Hoses of 8 mm and thin leads leave a wall opening in a cart and cross a roller chain on their way to a cylinder; they need something to lie on that keeps them off the chain. The only fixing is a rail overhead with two M4 threads, 20 and 56 mm from the wall. Measured from the line of these threads and down from the rail's underside, the opening reaches from 29 to 83 mm along the wall and from 6 to 30 mm down, and the chain, which runs along the wall 46 to 63 mm from it, comes up to 33 mm; screws can be reached only from below, the chain is fitted after the support, and 600 pieces a year are needed.

With the fixing above and the chain below, the support has to hang. A Z of 2 mm DC01 sheet does it with two folds: a lip of 18 mm under the rail, a drop of 28 and a shelf of 70.

The shelf's top lies 26 mm under the rail, enough for three layers of 8 mm hose. Its underside stays 5 mm above the chain. At 56 mm wide it starts 10 mm from the wall and covers the chain's full width.

Lip and shelf point in opposite directions. A channel shape would put the shelf under the screws; here the driver reaches both M4 heads straight from below. The outer screw, 56 mm from the wall, sits right over the chain, so the shelf must be screwed on before the chain goes in.

Six 5 mm holes take cable ties. The sheet is laser cut flat, folded and zinc plated.

The model, in build123d:

```python
"""Hose shelf. Hangs from the top rail and carries hoses and leads over a side chain.

z = 0 is the rail's underside. The line of the two threads is y = 11, and the wall's opening lies from there toward -Y.
"""

from build123d import *

DOWN = (0, 0, -1)
ON_FACE = (Align.CENTER, Align.CENTER, Align.MIN)


def pair(x, y):
    return [(-x, y), (x, y)]


def on(z, spots):
    return [(x, y, z) for x, y in spots]


CLEAR = {2: 2.4, 3: 3.4, 4: 4.5, 5: 5.5, 6: 6.6, 8: 9, 10: 11}
TIE_HOLE = 5  # takes a cable tie
BRIDGE_T = 2
SHELF_W = 56
SHELF_L = 70
SHELF_DROP = 28
SHELF_LIP = 18
SHELF_SCREWS, SHELF_TIES = pair(18, 11), [(x, y) for x in (-18, 18) for y in (-60, -38, -16)]


def hole(spots, d, depth, way=DOWN):
    with Locations(*[Plane(origin=s, z_dir=way).location for s in spots]):
        Cylinder(d / 2, depth, align=ON_FACE, mode=Mode.SUBTRACT)


def outline(corners):
    """A face through corners (x, y) or (x, y, radius)."""
    with BuildSketch(mode=Mode.PRIVATE) as face:
        Polygon(*[c[:2] for c in corners], align=None)
        for x, y, r in [c for c in corners if len(c) == 3]:
            fillet(face.vertices().sort_by_distance((x, y, 0))[0], r)
    return face.sketch


def cranked(width, top, drop, bottom, holes):
    """A Z of sheet: its web stands on y = 0, its top runs along +Y at z = 0 and its bottom along -Y."""
    t = BRIDGE_T
    with BuildPart() as sheet:
        section = outline([(top, 0), (0, 0, 2 * t), (0, t - drop, t), (t - bottom, t - drop), (t - bottom, -drop), (t, -drop, 2 * t), (t, -t, t), (top, -t)])
        extrude(Plane.YZ * section, amount=width / 2, both=True)
        for d, spots in holes.items():
            hole(on(0, spots), d, drop)
    return sheet.part


HOSE_SHELF = (SHELF_W, SHELF_LIP, SHELF_DROP, SHELF_L, {CLEAR[4]: SHELF_SCREWS, TIE_HOLE: SHELF_TIES})

result = cranked(*HOSE_SHELF)
```
